In a small clockwork, this upright shaft makes four turns for each turn of a 60-tooth brass wheel (module 0.3, profile shift -0.2, axis 11.25 mm away) and passes up to 22 N mm to a second wheel. Heights count from the lower plate's top face: the driving wheel's teeth lie at 0.15 to 1.06 mm, a sliding sleeve with a 3 mm bore works between 1.45 and 10.2 mm, the second wheel sits at 10.6 to 11.36 mm with a 2.381 mm bore and a flat 1 mm off centre, and the upper plate begins at 11.5 mm. Both plates are 1.2 mm thick with oiled 2 mm holes; seen from above, the flat must face 5 degrees clockwise from the middle of a tooth. The workshop can't harden steel and makes 12 a year.

Four turns for one of 60 teeth means 15 leaves. A shift of +0.2 balances the wheel's -0.2, keeps the centre distance and avoids undercut roots. The tooth force is 22 / 2.25 = 10 N, which on the wheel's 0.91 mm width bends a leaf with about 125 MPa. Small leaves also wear, so I cut them in one piece with the shaft from 42CrMo4, which is sold hardened and tempered and can still be turned and hobbed.

The leaves are 1.2 mm long, longer than the wheel is thick, and end 0.2 mm below the sleeve. Above them a 2.96 mm journal lets the sleeve slide. Its upper end is the shoulder for the second wheel, which is pressed on a 2.41 mm seat. The flat is milled after hobbing, at its angle to the teeth. The pivots are 1.96 mm, and the shoulders leave 0.05 mm of end play at each plate.

CAD program (CadQuery, mm):

```python
"""Cam arbor, upright as in use. The lower plate's top face, from which heights count, is at z = Z0 = 2.3 mm."""

import math
import cadquery as cq


def polar(centre, radius, angle):
    return centre[0] + radius * math.cos(math.radians(angle)), centre[1] + radius * math.sin(math.radians(angle))


def bearing(a, b):
    return math.degrees(math.atan2(b[1] - a[1], b[0] - a[0]))


O = (0, 0)
PLAY = 0.04
SHAKE = 0.05
TIGHT = 0.03
BASE_H = 1.1
PLATE_T = 1.2
PILLAR_H = 11.5
Z0 = BASE_H + PLATE_T
Z1 = Z0 + PILLAR_H
Z2 = Z1 + PLATE_T
MODULE, SHIFT, BACKLASH, WHEEL_BORE = 0.3, 0.2, 0.03, 2.381
PROGRAMME_Z = 60
CAM_PINION_Z = 15
PROGRAMME = (28, 4)
STACK = polar(PROGRAMME, MODULE * (PROGRAMME_Z + CAM_PINION_Z) / 2, 217)
CAM_WHEEL_AT = 12.9
PHASE = 135  # degrees that the 60-tooth wheel has turned from its zero, in the position drawn
SLEEVE_BORE = 3
CAM_FLAT = 1
LEAVES_TOP = 3.55
LEAD = 0.1


def meshing(centre, teeth, phase, other, other_teeth):
    """The angle of a tooth of the wheel at other, when a tooth of the one at centre stands at phase."""
    way = bearing(centre, other)
    return way + 180 + 180 / other_teeth - (phase - way) * teeth / other_teeth


STACK_TURNS = PROGRAMME_Z // CAM_PINION_Z
STACK_PHASE = PHASE * STACK_TURNS % 360
SEAT = WHEEL_BORE + TIGHT
CAM_ARBOR_AT = meshing(PROGRAMME, PROGRAMME_Z, -PHASE, STACK, CAM_PINION_Z)


def step(d, z0, z1):
    """One step of the shaft about Z."""
    return cq.Workplane("XY", origin=(0, 0, z0)).circle(d / 2).extrude(z1 - z0)


def gear(teeth, shift, z0, z1):
    """Leaves with an involute outline of 20 degrees and a tooth on +X."""
    pitch, angle = MODULE * teeth / 2, math.radians(20)
    base, tip, root = pitch * math.cos(angle), MODULE * (teeth + 2 + 2 * shift) / 2, pitch - MODULE * (1.25 - shift)

    def involute(r):
        return math.tan(math.acos(min(base / r, 1))) - math.acos(min(base / r, 1))

    def half(r):
        return math.degrees((math.pi * MODULE / 2 + 2 * shift * MODULE * math.tan(angle) - BACKLASH) / (2 * pitch) + involute(pitch) - involute(r))

    middle = (base + tip) / 2
    outline = cq.Workplane("XY", origin=(0, 0, z0)).moveTo(*polar(O, root, -half(base)))
    for k in range(teeth):
        a = 360 * k / teeth
        if k:
            outline = outline.lineTo(*polar(O, root, a - half(base)))
        outline = (
            outline.lineTo(*polar(O, base, a - half(base)))
            .threePointArc(polar(O, middle, a - half(middle)), polar(O, tip, a - half(tip)))
            .lineTo(*polar(O, tip, a + half(tip)))
            .threePointArc(polar(O, middle, a + half(middle)), polar(O, base, a + half(base)))
            .lineTo(*polar(O, root, a + half(base)))
        )
    return outline.close().extrude(z1 - z0)


# A flat on the wheel's seat, so far from the axis
flat = (
    cq.Workplane("XY")
    .box(2, 6, Z2 - CAM_WHEEL_AT, centered=(False, True, False))
    .translate((CAM_FLAT, 0, CAM_WHEEL_AT))
    .rotate((0, 0, 0), (0, 0, 1), STACK_PHASE - CAM_ARBOR_AT)
)

# A stepped shaft with a lead-in at each end
result = (
    gear(CAM_PINION_Z, SHIFT, Z0 + SHAKE, LEAVES_TOP)
    .union(step(2 - PLAY, BASE_H + 0.1, Z0 + SHAKE).faces("<Z").chamfer(LEAD))
    .union(step(SLEEVE_BORE - PLAY, LEAVES_TOP, CAM_WHEEL_AT))
    .union(step(SEAT, CAM_WHEEL_AT, Z1 - SHAKE).cut(flat))
    .union(step(2 - PLAY, Z1 - SHAKE, Z2 - 0.1).faces(">Z").chamfer(LEAD))
)
```
